This part joins the left side of a small video camera to an upright cheek in an aircraft's nose. It must damp vibration, let the pilot set the tilt by hand from 0 to 45° up, hold it there, and stop it at both ends.

Datum: the tilt axis at the camera's side face, x outward, y toward the tail, z up, in mm. The camera is 19 high and its back is 7.3 behind the axis. It has an M2 thread 4 deep on the axis, for an M2 × 8 cap screw with a 3.8 head.

The cheek fills x = 2 to 5. Its window runs from y = −4.5 to 7.5 and z = −5.5 to 5.5, with radii of 4.5 in front and 1.2 behind. A round upright post, 4.5 across, stands outside it with its axis at x = 8.2, y = 3.8, so from x = 5.95. Deck and roof are at z = −10 and 10.

Camera and cheeks should hold together as one unit before assembly. 10,000 a year.

Damping and friction both ask for a soft part, so I mould it in TPU. The screw squeezes it against the camera, and that friction holds the tilt.

A 2 mm flange fills the gap between camera and cheek. From it a plug passes through the window, whose squarer rear end keys it against turning. Outside, a lip overhangs by 0.4 mm and snaps over the cheek, so the unit holds together. The lip is 0.7 mm high and ends at x = 5.7, clear of the post.

The screw head sits in a 4.4 mm recess with 4.5 mm of material under it. That puts 3.5 mm of the M2 × 8 into the camera's 4 mm thread. The head is 2 mm high and reaches x = 6.5, beyond the post's near side, but it lies in front of the post and clears it by 0.3 mm.

Two pegs, 3.5 mm across and 1.5 mm high, stand behind the camera. Its flat back meets one when level and the other at 45°. The flange reaches back and down to carry them.

The part in build123d (millimetres):

```python
"""Left camera insert."""

import math
from build123d import *

M2_HOLE = 2.2
TILT_RANGE = (0, 45)
CAMERA_W = 19
CAMERA_BACK = 7.3
CHEEK_X = 11.5
CHEEK_T = 3
WINDOW = [(-4.5, -5.5, 4.5), (7.5, -5.5, 1.2), (7.5, 5.5, 1.2), (-4.5, 5.5, 4.5)]  # about the pivot; its square rear end keys the insert
LIP_OUT, LIP_H, CAMERA_SEAT = 0.4, 0.7, 14  # the insert passes through the cheek, and its lip snaps over the outer face
INSERT_FLANGE = [(-6, -7, 5.5), (4.5, -9.6, 3), (13.8, -9.6, 4), (13.8, 7, 4), (-6, 7, 5.5)]
STOP_D, STOP_H, STOP_AT = 3.5, 1.5, 7.5  # pegs behind the camera that end its tilt


def outline(corners):
    """A face in XY inside the corners (x, y, radius)."""
    points, turns = [Vector(c[0], c[1]) for c in corners], []
    for k, p in enumerate(points):
        back, on = (points[k - 1] - p).normalized(), (points[(k + 1) % len(points)] - p).normalized()
        half, r = math.radians(back.get_angle(on)) / 2, corners[k][2] if len(corners[k]) > 2 else 0
        turns.append((p + back * r / math.tan(half), p + (back + on).normalized() * (r / math.sin(half) - r), p + on * r / math.tan(half)) if r else (p,))
    edges = []
    for turn, following in zip(turns, turns[1:] + turns[:1]):
        edges += [Edge.make_three_point_arc(*turn)] if len(turn) > 1 else []
        edges += [Edge.make_line(turn[-1], following[0])] if (turn[-1] - following[0]).length > 1e-5 else []
    face = Face(Wire(edges))
    return face if face.normal_at().Z > 0 else -face


side = 1

flange = CHEEK_X - CAMERA_W / 2
lip = [Plane.YZ.offset(flange + CHEEK_T + x) * outline([(y + math.copysign(by, y), z + math.copysign(by, z), r + by) for y, z, r in WINDOW])
       for x, by in ((0, LIP_OUT), (LIP_H / 2, LIP_OUT), (LIP_H, -0.1))]
with BuildPart() as insert:
    extrude(Plane.YZ * outline(INSERT_FLANGE), flange)
    extrude(Plane.YZ.offset(flange) * outline(WINDOW), CHEEK_T)
    loft(lip, ruled=True)
    with BuildSketch(Plane.YZ.offset(CAMERA_SEAT - CAMERA_W / 2)):
        Circle(2.2)
    extrude(amount=CHEEK_T, mode=Mode.SUBTRACT)
    with BuildSketch(Plane.YZ):
        for angle, way in zip(TILT_RANGE, (-1, 1)):
            with Locations(Rot(0, 0, -angle) * Pos(CAMERA_BACK + STOP_D / 2, way * STOP_AT)):
                Circle(STOP_D / 2)
    extrude(amount=-STOP_H)
    with Locations(Plane.YZ):
        Hole(M2_HOLE / 2)
    if side < 0:
        mirror(about=Plane.YZ, mode=Mode.REPLACE)

result = insert.part
```
